Cover for a robot forearm; it has to slide on from the hand's end. Distances run from the elbow axis toward the hand; x lies along that axis, y to the back.

- Elbow: a ball of 33 radius, fixed to the upper arm. The fork's legs have flat outsides at x = ±25.04. A 4 mm lead leaves the ball at the back, at 25 and 21 behind the axis, and runs on inside the cover.
- Wrist: a plate 36 across, its hand-side face at 204, with M3 threads at (-9, 9.5) and (9, -9.5). On that face stand three screw heads, 5.7 x 1.65, at (±14, 0) and (0, -14). A 7.8 shaft comes through the middle. The turning hand starts at 210, and its core, 15 across, at 209.
- Suit over it, inside radius: 20.9 at 209, 27.9 at 125, 32.4 at 80, 34.9 from 45 up.

The elbow folds forward by 110°. Leave 20 or more in front then for gathered cloth; the upper arm is 35 in radius. It bears only handling. 60 a year.

To slide on over the wrist it must be one tube, widening toward the elbow, and held at the hand's end. I print it in resin with a 2 mm wall, 0.1 inside the suit.

At the wrist a 2 mm floor lies on the plate. Two 3.4 holes take the cover's own screws; three 6.5 holes clear the heads that are already there, and a 13 hole clears the shaft. The wall runs on to 209, where it is 1.8 thick, so the cover's screw heads sit in a recess, clear of the hand.

At the elbow nothing can be screwed. Two inner ribs stop 0.2 from the fork's legs and keep the tube from shifting sideways. The back edge ends at 10, where the ball is still 1.3 inside the tube; a 7 mm notch there is only spare room for the lead, which leaves the ball farther down and stays inside the tube.

The front is cut off on a slant, down to about 77 from the elbow. At full fold that leaves some 25 to the upper arm.

The part in FreeCAD (millimetres):

```python
"""Forearm shell."""

import math
import FreeCAD as App
import Part
from FreeCAD import Vector

THICK = 3.04
CLEAR = {2: 2.4, 2.5: 2.9, 3: 3.4, 4: 4.5, 5: 5.5, 6: 6.6, 8: 9, 10: 11}  # ISO 273, medium
BUTTON_HEAD = {2.5: (4.7, 1.4), 3: (5.7, 1.65), 4: (7.6, 2.2), 5: (9.5, 2.75), 6: (10.5, 3.3)}  # ISO 7380
Z = Vector(0, 0, 1)
CLOTH = 0.6
SHELL = 2
SEAT = 0.1
UNDER_SUIT = -CLOTH - SEAT
LOWER = [(-209, 21.5), (-175, 23), (-125, 28.5), (-80, 33), (-45, 35.5), (-10, 35.5), (20, 35.5)]  # z, radius
MIDDLE_DEPTH = 34  # of the middle servo
HORN_Z = 5
MITRE = 66
ROD_X = 14
WRIST_PLATE_Z = -204
RODS = [(-ROD_X, 0), (ROD_X, 0), (0, -ROD_X)]  # the three screw heads that stand on the wrist plate
CUFF_SCREWS = [(-9, 9.5), (9, -9.5)]  # hold the forearm shell, and nothing else, to the wrist plate


def radius_at(rows, z):
    """Radius at z, on a curve that passes through the rows and never overshoots them."""
    def rate(k):
        k = min(max(k, 0), len(rows) - 2)
        (z0, r0), (z1, r1) = rows[k], rows[k + 1]
        return (r1 - r0) / (z1 - z0)

    def slope(k):
        p, q = rate(k - 1), rate(k)
        return 2 * p * q / (p + q) if p * q > 0 else 0

    k = min(max(sum(row[0] <= z for row in rows) - 1, 0), len(rows) - 2)
    (z0, a), (z1, b) = rows[k], rows[k + 1]
    h = z1 - z0
    t = min(max((z - z0) / h, 0), 1)
    beyond = z - z0 - t * h
    return ((1 + 2 * t) * (1 - t) ** 2 * a + t * (1 - t) ** 2 * h * slope(k)
            + t * t * (3 - 2 * t) * b + t * t * (t - 1) * h * slope(k + 1) + beyond * rate(k))


def lifted(rows, z, lift):
    """The radius of a surface that stands off the skin by lift."""
    steep = math.hypot(1, (radius_at(rows, z + 5) - radius_at(rows, z - 5)) / 10)
    return radius_at(rows, z) + lift * steep


def rim_point(radius, z, angle):
    a = math.radians(angle)
    return Vector(radius * math.cos(a), radius * math.sin(a), z)


def sculpted(grid):
    """The solid behind a smooth surface through level, closed rows of points."""
    surface = Part.BSplineSurface()
    surface.approximate(Points=grid, DegMin=3, DegMax=3, Continuity=2, Tolerance=0.025, ParamType="ChordLength")
    face = surface.toShape()
    low = min(face.Edges, key=lambda e: e.CenterOfMass.z)
    high = max(face.Edges, key=lambda e: e.CenterOfMass.z)
    shell = Part.Shell([face, Part.Face(Part.Wire([low])), Part.Face(Part.Wire([high]))])
    shell.fix(1e-7, 1e-7, 1e-3)
    return Part.Solid(shell)


def levels(rows, low, high, step):
    """Heights at even steps along the outline, with the slope counted double."""
    fine = [low + (high - low) * k / 300 for k in range(301)]
    marks = [(z, 2 * radius_at(rows, z)) for z in fine]
    run = [0]
    for a, b in zip(marks, marks[1:]):
        run.append(run[-1] + math.dist(a, b))
    count = max(round(run[-1] / step), 8)
    heights = [low]
    for k in range(1, count):
        s = run[-1] * k / count
        i = sum(r <= s for r in run) - 1
        heights.append(fine[i] + (fine[i + 1] - fine[i]) * (s - run[i]) / (run[i + 1] - run[i]))
    return heights + [high]


def skin(rows, low, high, lift=0.0, step=6):
    """A solid that flows through the rows."""
    sections = [(z, lifted(rows, z, lift)) for z in levels(rows, low, high, step)]
    return sculpted([[rim_point(radius, z, 90 + 5 * k) for k in range(73)] for z, radius in sections])


def slot(depth, width, start, end):
    """A round-ended notch from z = 0 down to a centre at -depth, drawn out along y."""
    r = width / 2
    sides = Part.makePolygon([Vector(-r, start, -depth), Vector(-r, start, 0), Vector(r, start, 0), Vector(r, start, -depth)])
    arc = Part.Arc(Vector(r, start, -depth), Vector(0, start, -depth - r), Vector(-r, start, -depth)).toShape()
    return Part.Face(Part.Wire(sides.Edges + [arc])).extrude(Vector(0, end - start, 0))


def block(x0, x1, y0, y1, z0, z1):
    return Part.makeBox(abs(x1 - x0), abs(y1 - y0), abs(z1 - z0), Vector(min(x0, x1), min(y0, y1), min(z0, z1)))


def peg(start, way, d, length):
    return Part.makeCylinder(d / 2, length, Vector(*start), way)


def yoke_inside(depth):
    """Half the width between a yoke's legs."""
    return depth / 2 + HORN_Z


def make_forearm_shell():
    """Slides on from the wrist; mitred in front so that the elbow can fold.
    The elbow axis is at z = 0 and z points away from the hand, so distances toward the hand are negative here."""
    low, floor, leg = LOWER[0][0], WRIST_PLATE_Z, yoke_inside(MIDDLE_DEPTH) + THICK + 0.2
    inside = skin(LOWER, floor, -9, UNDER_SUIT - SHELL)
    for side in (-1, 1):
        inside = inside.cut(block(side * leg, side * 40, -1.5, 1.5, -44, -28))  # ribs
    shell = skin(LOWER, low, -10, UNDER_SUIT).cut(inside)

    down = Vector(0, 0, -1)
    shell = shell.cut(peg((0, 0, floor - SHELL), down, 38, 10))
    shell = shell.cut(peg((0, 0, floor + 1), down, 13, 10))
    for d, spots in ((BUTTON_HEAD[3][0] + 0.8, RODS), (CLEAR[3], CUFF_SCREWS)):
        for x, y in spots:
            shell = shell.cut(peg((x, y, floor + 1), down, d, 10))
    shell = shell.cut(slot(17, 7, 20, 50))  # spare room for the lead

    mitre = math.radians(MITRE)
    normal = Vector(0, math.sin(mitre), -math.cos(mitre))
    front = Part.makeBox(400, 400, 200, Vector(-200, -200, -200))
    front.Placement = App.Placement(normal * 1.5, App.Rotation(Z, normal)) * front.Placement
    return shell.cut(front)


result = make_forearm_shell()
Part.show(result)
```
